Circuit boards for an underwater vehicle ride on this tray inside a dry tube of 138 mm bore. It joins two support rings whose facing sides are 419 mm apart; each has M4 threads 22 mm either side of centre and 44 mm below the tube's axis. Measured from the front ring, boards 104 mm wide stand on M3 standoffs at 20, 120, 144, 248 and 352 mm, 44 mm either side, which bring the mounting face 27.6 mm below the axis. At 210 mm, 14 mm to port, an insulated power transistor is bolted down through a bush with a 3.55 mm shank and sheds up to 13 W. Its tab carries up to 185 V DC, so the tray must be earthed; the earth comes by the rear board and its brass standoffs. The whole slides out for service. Production is 25 a year.

Rings, boards and transistor all want flat faces, and the heat wants metal. One sheet of 2 mm 5052-H32 gives both, and it bends without cracking at a 2 mm radius. Laser cutting and a press brake need no tooling.

The tray is 112 mm wide. At its height the bore is about 125 mm wide, so 6 mm stays free each side. Lips 12 mm high along both edges stiffen the span. They stop 8 mm short of each end, clear of the bends for the end tabs.

Those tabs, 64 mm wide, turn down 24 mm and carry the 4.5 mm holes for the ring screws. Ten 3.4 mm holes take the standoffs, and one of 3.7 mm the transistor's bush. The tray spreads the transistor's 13 W; black anodising helps it radiate to the tube.

The anodising also insulates. With no bare spot nothing would surely earth the tray: should the transistor's insulation fail, the tray could stand at 185 V. So a 10 mm circle is masked on the top face round the port standoff hole at 352 mm before anodising, and the standoff there bears on bare metal and joins the tray to the board's earth.

The part in CadQuery (millimetres):

```python
"""Chassis tray. Its top face lies on z = 0; the lips are bent up, the end tabs down.

x runs aft, with the front ring's face at x = 52; port is toward -y."""

import cadquery as cq

CLEAR = {2: 2.2, 2.5: 2.9, 3: 3.4, 4: 4.5, 5: 5.5, 6: 6.6}
HULL_FRONT = 22
HULL_REAR = 497
SPIGOT_L = 18
GUIDE_T = 8
GUIDE_SCREW = (22, -44)
CHASSIS_GAP = 4
GUIDE_X = (HULL_FRONT + SPIGOT_L + CHASSIS_GAP, HULL_REAR - SPIGOT_L - GUIDE_T)
TRAY_T, TRAY_R, TRAY_TOP, TRAY_W, TRAY_LIP, TRAY_TAB = 2, 2, -27.6, 112, 12, (64, 24)
TRAY_FRONT, TRAY_REAR, TRAY_RELIEF = GUIDE_X[0] + GUIDE_T, GUIDE_X[1], 8
CONTROL_HOLES = [(x, y) for x in (72, 172) for y in (-44, 44)]
POWER_HOLES = [(x, y) for x in (196, 300, 404) for y in (-44, 44)]  # a 10 mm circle round (404, -44) is masked on the top face before anodising: the standoff there earths the tray
FOLLOWER_AT, FOLLOWER_HOLE = (262, -14), 3.7

_half = TRAY_W / 2
_bend = TRAY_R + TRAY_T  # outside radius of the bends
length = TRAY_REAR - TRAY_FRONT

# floor with the side lips
lips = (
    cq.Workplane("YZ", origin=(TRAY_FRONT + TRAY_RELIEF, 0, 0))
    .moveTo(-_half, TRAY_LIP)
    .lineTo(-_half, TRAY_R)
    .tangentArcPoint((-_half + _bend, -TRAY_T), relative=False)
    .lineTo(_half - _bend, -TRAY_T)
    .tangentArcPoint((_half, TRAY_R), relative=False)
    .lineTo(_half, TRAY_LIP)
    .lineTo(_half - TRAY_T, TRAY_LIP)
    .lineTo(_half - TRAY_T, TRAY_R)
    .tangentArcPoint((_half - _bend, 0), relative=False)
    .lineTo(-_half + _bend, 0)
    .tangentArcPoint((-_half + TRAY_T, TRAY_R), relative=False)
    .lineTo(-_half + TRAY_T, TRAY_LIP)
    .close()
    .extrude(length - 2 * TRAY_RELIEF)
)

# floor with the end tabs
tabs = (
    cq.Workplane("XZ", origin=(0, TRAY_TAB[0] / 2, 0))
    .moveTo(TRAY_FRONT, -TRAY_TAB[1])
    .lineTo(TRAY_FRONT, -_bend)
    .tangentArcPoint((TRAY_FRONT + _bend, 0), relative=False)
    .lineTo(TRAY_REAR - _bend, 0)
    .tangentArcPoint((TRAY_REAR, -_bend), relative=False)
    .lineTo(TRAY_REAR, -TRAY_TAB[1])
    .lineTo(TRAY_REAR - TRAY_T, -TRAY_TAB[1])
    .lineTo(TRAY_REAR - TRAY_T, -_bend)
    .tangentArcPoint((TRAY_REAR - _bend, -TRAY_T), relative=False)
    .lineTo(TRAY_FRONT + _bend, -TRAY_T)
    .tangentArcPoint((TRAY_FRONT + TRAY_T, -_bend), relative=False)
    .lineTo(TRAY_FRONT + TRAY_T, -TRAY_TAB[1])
    .close()
    .extrude(TRAY_TAB[0])
)

tray = (
    lips.union(tabs)
    .copyWorkplane(cq.Workplane("XY"))
    .pushPoints(CONTROL_HOLES + POWER_HOLES)
    .hole(CLEAR[3])
    .copyWorkplane(cq.Workplane("XY"))
    .pushPoints([FOLLOWER_AT])
    .hole(FOLLOWER_HOLE)
    .copyWorkplane(cq.Workplane("YZ", origin=(TRAY_REAR, 0, 0)))
    .pushPoints([(side * GUIDE_SCREW[0], GUIDE_SCREW[1] - TRAY_TOP) for side in (-1, 1)])
    .hole(CLEAR[4])
)

result = tray
```
